- Houses the piston that opens and shuts a glue valve's needle, with air at 5 bar on either side.
- Datum: lower face, on the axis.
- Below: the valve's middle body, 26 across, with an M18 x 1 spigot 6 long and an 18 x 1.5 O-ring round its root.
- Piston: 15.9 across and 6 high, for a 16 bore. Shut, its underside is at height 17 and its seal at 20; it lifts up to 1.5. It goes in from below with its seal on.
- Closing spring: 12 across, 8.5 long when shut, standing on the piston.
- Opening air: elbow with an M5 thread 4 long, on the right, below the piston.
- Lift stop: an M8 x 0.75 screw from above, bored through to bring in the closing air. Its O-ring needs a 6.6 bore from height 31.5 to 35.2. A lock nut, 10 across flats, sits on top at height 43.
- 240 a year.

The seal must pass a thread and an air port on its way in without being cut. So the bore is 17 mm wide past the port and narrows to 16 mm between heights 16.5 and 18. The seal, at height 20, always works above that lead-in. The elbow's 4 mm thread goes through a 3.5 mm wall and stands 0.5 mm into the 17 mm bore, where it would catch the seal. The piston also passes the port when the needle has no seat under it: it can then sink to the spigot at height 6, with its seal at 9. So the elbow goes in last, once the cylinder, the valve's lower body and the needle's seat are all screwed home, and comes out before any of them is unscrewed.

The 16 mm bore ends at 31.5 mm, which gives the spring its 8.5 mm above the shut piston. The crown then holds the lift screw: first the 6.6 mm sealing bore, then 5.8 mm of M8 x 0.75 thread. The fine pitch gives the full 1.5 mm in two turns.

Outside it stays at the valve's 26 mm, with a 5 mm wall round the piston. The top tapers to 18 mm, enough for the lock nut. The air port has a flat, 10 mm across, for the elbow.

It is turned from both ends in 6061-T6, the port is milled, and it is anodised black. The port is milled to a mark made with the cylinder screwed home, so that it faces right.

The part in build123d (millimetres):

```python
"""Air cylinder."""

from build123d import *

VALVE_D = 26
THREAD_DEPTH = 7.5
CORE_DEPTH = 9.5
SEAL_DEPTH = 1.2
CYLINDER_THREAD = 18
CYLINDER_H, CYLINDER_BORE, CYLINDER_DEPTH, AIR_PORT_Z, AIR_PORT_X = 43, 16, 31.5, 13.5, 12
AIR_PORT_FACE = 10
STROKE_THREAD = 8
STROKE_CORE = 7.2
STROKE_BORE = 6.6
STROKE_BORE_TOP = 35.2
STROKE_THREAD_Z = 37.2
RIGHT = (1, 0, 0)
BACK = (0, 1, 0)
CUT = Mode.SUBTRACT


def facing(point, way):
    """A place at point whose z axis looks along way."""
    return Plane(point, x_dir=BACK if way[0] else RIGHT, z_dir=way).location


def boss(points, way, d, length, mode=Mode.ADD):
    with Locations(*[facing(p, way) for p in points]):
        Cylinder(d / 2, length, align=(Align.CENTER, Align.CENTER, Align.MIN), mode=mode)


def drilled(points, way, d, depth):
    boss(points, way, d, depth, CUT)


def outline(corners, plane=Plane.XY):
    """A sketch through corners (x, y) or (x, y, radius)."""
    area = sum(a[0] * b[1] - a[1] * b[0] for a, b in zip(corners, [*corners[1:], corners[0]]))
    with BuildSketch(plane) as sketch:
        Polygon(*[c[:2] for c in corners[::1 if area > 0 else -1]], align=None)
        for x, y, radius in (c for c in corners if len(c) == 3):
            fillet(sketch.vertices().sort_by_distance((x, y, 0))[0], radius)
    return sketch.sketch


def turned(profile, mode=Mode.ADD):
    """A round body about z from corners (diameter, z)."""
    revolve(outline([(c[0] / 2, *c[1:]) for c in profile], Plane.XZ), Axis.Z, mode=mode)


def socket(thread, z, way, sealed):
    """Corners of a female thread, from its mouth at z inward; a sealed one starts with the room for an O-ring."""
    mouth = [(thread + 3.8, z), (thread + 3.8, z + way * SEAL_DEPTH), (thread, z + way * SEAL_DEPTH)] if sealed else [(thread, z)]
    return [*mouth, (thread, z + way * THREAD_DEPTH), (thread - 1, z + way * THREAD_DEPTH), (thread - 1, z + way * CORE_DEPTH)]


CYLINDER_BARREL = [(CYLINDER_THREAD - 1, AIR_PORT_Z + 3), (CYLINDER_BORE, AIR_PORT_Z + 4.5), (CYLINDER_BORE, CYLINDER_DEPTH)]  # the seal passes the port without touching it
CYLINDER_CROWN = [(18, CYLINDER_H), (VALVE_D, CYLINDER_H - 5)]
CROWN_BORE = [(STROKE_BORE, CYLINDER_DEPTH), (STROKE_BORE, STROKE_BORE_TOP), (STROKE_CORE, STROKE_BORE_TOP + 0.8)]

with BuildPart() as cylinder:
    turned([(VALVE_D, 0), *socket(CYLINDER_THREAD, 0, 1, True), *CYLINDER_BARREL, *CROWN_BORE,
            (STROKE_CORE, STROKE_THREAD_Z), (STROKE_THREAD, STROKE_THREAD_Z), (STROKE_THREAD, CYLINDER_H), *CYLINDER_CROWN])
    drilled([(AIR_PORT_X, 0, AIR_PORT_Z)], RIGHT, AIR_PORT_FACE, VALVE_D)
    drilled([(0, 0, AIR_PORT_Z)], RIGHT, 5, VALVE_D)

result = cylinder.part
```
